Design the body that guides the air float of a deburring spindle. Heights are from the lower face of the block that holds it; the block has a Ø76 bore, 37.5 mm long, an air port at 18.75 mm, and M5 screws from behind at 8.75 and 28.75 mm.

- Nine pistons on a 53.5 mm circle run in glued liners, Ø8.46 x 11, from 3 mm up. Their tops rest at 14 mm and must stop at 19 mm.
- A steel slide ring, skirt Ø41.93, reaches 34 mm and rises 5 mm. Its Ø58 flange lies below, from -6 to -3 mm.
- A Ø75.9 pivot ring fits from -17 to -2 mm, held by six M3 screws on a 69 mm circle. In it, on a ledge at -14 mm, lies the spindle's inner ring, Ø62 and 8 mm thick, which rises 5 mm with the slide ring.
- The Ø30 spindle tilts about -10 mm, rising 2.4 mm as it does; stop it at 5°.
- A rubber boot with a 3 mm bead, Ø68.4 free, closes the top.

Air is 0.3 MPa at most. Yearly need: 500.

Nearly every interface is round and on one axis, so this is a turned part in aluminium 6061-T6. The guide bore and the pivot ring's register are cut in one chucking to keep them concentric. Hard anodising gives the steel skirt a wearing surface.

The Ø75.9 barrel passes up through the block until a Ø80 head lands on it. The guide bore is Ø42 and runs from 3 to 40 mm, so the skirt has about 30 mm of guidance at rest and clears the end at full rise. Liner seats of Ø8.5 leave 1.5 mm of wall to that bore.

A gallery 4 mm wide, between two O-ring grooves, carries air round to nine Ø3 cross holes. These cut into the chambers' ends at 19 mm, so a piston that lands there can't shut off its own air.

The rear lip stops the tilt. At 47 mm it must be 30 / cos 5° + 2 × 54.6 × tan 5° = 39.7 mm wide. It is coned so that the tilted body lands along it. The boot groove is Ø70.

The model, in FreeCAD:

```python
"""Cylinder housing."""

import math

import FreeCAD as App
import Part
from FreeCAD import Vector

EDGE, LEAD_IN = 0.3, 0.5
BARREL_PLAY = 0.1  # the hard anodising takes 0.025 of it
TAP_DRILL = {3: 2.5, 5: 4.2, 6: 5}
DRILL_POINT = 0.3
SCREW_D = 3
SCREW_COUNT = 6
SCREW_START = 15
BODY_D = 30  # the spindle, which passes through with room to tilt
STROKE, TILT = 5, 5
BLOCK_T = 37.5
BLOCK_BORE = 76
PORT_Z = BLOCK_T / 2
MOUNT_PITCH = 20
SET_L = 8
SET_SEAT_D = 5.2
SET_SEAT_R = 35.5
HEAD_D, HEAD_L = 80, 17
REGISTER_D, REGISTER_Z = 76, -2  # seat of the pivot ring
RECESS_D, RECESS_Z = 63, 3  # room for the inner ring and the slide ring to rise
GUIDE_D = 42
GUIDE_END_Z = 40
LIP_Z, HOUSING_TOP_Z = 44, 47  # the coned lip stops the tilt
BEAD_W = 3
REAR_GROOVE_D = 70
GALLERY_W, GALLERY_DEPTH, AIR_HOLE_D = 4, 1.2, 3  # leads the air from the block to the pistons
GALLERY_SEALS = 10
GALLERY_GROOVE_W = 2
RING_SCREW_PCD = 69
RING_SCREW_DEPTH = 9.5
RING_SCREW_DRILLED = 11
PISTON_COUNT, PISTON_PCD, PISTON_START = 9, 53.5, 30
PISTON_L = 17
LINER_D, LINER_L, CHAMBER_D = 8.5, 11, 7
LEDGE_Z = -14
RING_T = 8
RING_FLAT_D = 56
FLANGE_T = 3
PIVOT_Z, SLIDE_Z = LEDGE_Z + RING_T / 2, LEDGE_Z + RING_T
PISTON_Z = SLIDE_Z + FLANGE_T
CHAMBER_END_Z = PISTON_Z + PISTON_L + STROKE  # the pistons land here, and so end the retreat
ROCK_LIFT = round(RING_FLAT_D / 2 * math.sin(math.radians(TILT)), 2)  # the ring's middle rises as it rocks on the ledge
LIP_D = round(BODY_D / math.cos(math.radians(TILT))
              + 2 * (HOUSING_TOP_Z - PIVOT_Z - ROCK_LIFT) * math.tan(math.radians(TILT)), 1)
LIP_FOOT_D = round(LIP_D - 2 * (HOUSING_TOP_Z - LIP_Z) * math.tan(math.radians(TILT)), 1)  # coned: the tilted body lands on its whole width
UP = Vector(0, 0, 1)


def half_section(*corners):
    """Half the section of a round piece. A corner is (diameter, z), with a third size if it is chamfered."""
    spots = [Vector(d / 2, 0, z) for d, z, *_ in corners]
    points = []
    for i, (_, _, *size) in enumerate(corners):
        spot = spots[i]
        if size:
            for neighbour in (spots[i - 1], spots[(i + 1) % len(spots)]):
                points.append(spot + (neighbour - spot).normalize() * size[0])
        else:
            points.append(spot)
    return Part.Face(Part.makePolygon(points + points[:1]))


def polar_points(pcd, count, start):
    return [App.Rotation(UP, start + i * 360 / count).multVec(Vector(pcd / 2, 0, 0)) for i in range(count)]


def screw_circle(pcd):
    return polar_points(pcd, SCREW_COUNT, SCREW_START)


def piston_circle():
    return polar_points(PISTON_PCD, PISTON_COUNT, PISTON_START)


def gallery_ring(z, width):
    """A groove around the barrel, with its middle at z."""
    base = Vector(0, 0, z - width / 2)
    outer = Part.makeCylinder(BLOCK_BORE / 2 + GALLERY_DEPTH, width, base)
    return outer.cut(Part.makeCylinder(BLOCK_BORE / 2 - GALLERY_DEPTH, width, base))


barrel = BLOCK_BORE - BARREL_PLAY
housing = half_section(
    (REGISTER_D, -HEAD_L, LEAD_IN), (HEAD_D, -HEAD_L, EDGE), (HEAD_D, 0), (barrel, 0),
    (barrel, BLOCK_T), (REAR_GROOVE_D, BLOCK_T), (REAR_GROOVE_D, BLOCK_T + BEAD_W), (barrel, BLOCK_T + BEAD_W),
    (barrel, HOUSING_TOP_Z, 1), (LIP_D, HOUSING_TOP_Z, EDGE), (LIP_FOOT_D, LIP_Z), (LIP_FOOT_D, GUIDE_END_Z),
    (GUIDE_D, GUIDE_END_Z), (GUIDE_D, RECESS_Z, EDGE),
    (RECESS_D, RECESS_Z), (RECESS_D, REGISTER_Z, EDGE), (REGISTER_D, REGISTER_Z)).revolve(Vector(0, 0, 0), UP, 360)

cuts = []
for centre in piston_circle():
    base = centre + UP * RECESS_Z
    cuts.append(Part.makeCone(LINER_D / 2 + EDGE, LINER_D / 2, EDGE, base))
    cuts.append(Part.makeCylinder(LINER_D / 2, LINER_L, base))
    cuts.append(Part.makeCylinder(CHAMBER_D / 2, CHAMBER_END_Z - RECESS_Z, base))
for centre in screw_circle(RING_SCREW_PCD):
    base = centre + UP * REGISTER_Z
    cuts.append(Part.makeCylinder(SCREW_D / 2, RING_SCREW_DEPTH, base))
    cuts.append(Part.makeCylinder(TAP_DRILL[SCREW_D] / 2, RING_SCREW_DRILLED, base))
housing = housing.cut(cuts).removeSplitter()

cuts = [gallery_ring(PORT_Z, GALLERY_W)]
for side in (-1, 1):
    cuts.append(gallery_ring(PORT_Z + side * GALLERY_SEALS / 2, GALLERY_GROOVE_W))
housing = housing.cut(cuts).removeSplitter()

cuts = []
for centre in piston_circle():  # each grooves its chamber's end, so no piston shuts it
    base = centre + UP * PORT_Z
    cuts.append(Part.makeCylinder(AIR_HOLE_D / 2, (BLOCK_BORE - PISTON_PCD) / 2, base, centre))
    cuts.append(Part.makeCone(AIR_HOLE_D / 2, 0, DRILL_POINT * AIR_HOLE_D, base, centre * -1))
for side in (-1, 1):
    base = Vector(0, SET_SEAT_R, PORT_Z + side * MOUNT_PITCH / 2)
    cuts.append(Part.makeCylinder(SET_SEAT_D / 2, SET_L, base, Vector(0, 1, 0)))
housing = housing.cut(cuts).removeSplitter()

result = housing
Part.show(result)
```
